A wrist joint of a robot arm has a plastic lid over its electronics. The round housing is cut off at a slant, and this gasket seals lid to housing along that cut.

- Housing: tube, 77 mm outside and 70 mm inside, cut by a plane tilted 25° from square.
- Lid: follows the same outline and is held 1.35 mm off the cut by standoffs. A bead round its edge reaches 0.8 to 1 mm beyond the tube's skin, measured along the cut.
- Three M3 screws, tightened to just 0.4 N m, hold the lid.
- The gasket is stuck to the lid and comes off with it.
- IP54, 0 to 50 °C.
- 9,000 a year.

A tube cut at 25° shows an ellipse, longer by 1/cos 25° = 1.10 in the direction of the slope. The gasket is therefore an elliptical ring, 86.1 x 78 mm outside and 78.3 x 71 mm inside. It lies flat in the cut and isn't pulled into shape.

Across the short axis it is 3.5 mm wide. It stands 0.5 mm outside the housing's skin, still under the lid's bead, and stays 0.5 mm back from the inner edge, so no foam hangs over the electronics.

The lid screws are weak, which calls for soft foam. Two millimetres pressed into 1.35 is a squeeze of about a third. The ring is cut from sheet on a steel-rule die, and the ellipse costs no more there than a circle.

The model, in CadQuery:

```python
"""Small lid gasket."""

import math
import cadquery as cq

r = 38.5
slope = 25
GASKET_T = 2

stretch = 1 / math.cos(math.radians(slope))
result = (
    cq.Workplane("XY")
    .ellipse((r + 0.5) * stretch, r + 0.5)
    .ellipse((r - 3) * stretch, r - 3)
    .extrude(GASKET_T)
)
```
